A trailing arm made of two side plates presses soil over the seed on a field robot. Between the plates this part serves at two places, each with an M8 bolt through it that clamps the plates with 8 kN. At one end it carries a roller on two ball bearings of 12 mm bore, 37.0 mm over the shims outside them. At the other it turns in two plain bushes of 12 mm bore, 37.0 mm over their flanges. Roller and arm must move freely with the bolts tight. The soil pushes back with up to 105 N, in dust and wet. Eight go on each robot, 400 a year.

One sleeve can do both jobs, since both bores are 12 mm and both stacks measure 37.0 mm. I make it 37.2 mm long: the bolt then clamps the plates on the sleeve, and 0.2 mm of end play is left for the bearings or the bushes.

The outside is turned to 11.96 mm, which slides into the bearings and runs in the bushes. The bore is 8.2 mm for the M8 bolt, so the sleeve sits nearly central on it. Inside their chamfers the end faces measure 40 mm² and take the 8 kN at about 200 MPa, which mild steel S235 just bears, so the bolt is tightened to a set torque; the soil's 105 N hardly counts.

It is turned, drilled and parted off from bar. Both ends have 0.3 mm chamfers to lead it into the bushes, and zinc plating keeps off rust.

The part in CadQuery (millimetres):

```python
"""Roller sleeve."""

import cadquery as cq

SLIP = 0.02
SHOE_GAP = 37.2
ROLLER_SLEEVE = (12, 8.2)

result = (
    cq.Workplane("XY")
    .workplane(offset=-SHOE_GAP / 2)
    .circle(ROLLER_SLEEVE[0] / 2 - SLIP)
    .circle(ROLLER_SLEEVE[1] / 2)
    .extrude(SHOE_GAP)
    .faces("<Z or >Z")
    .edges()
    .chamfer(0.3)
)
```
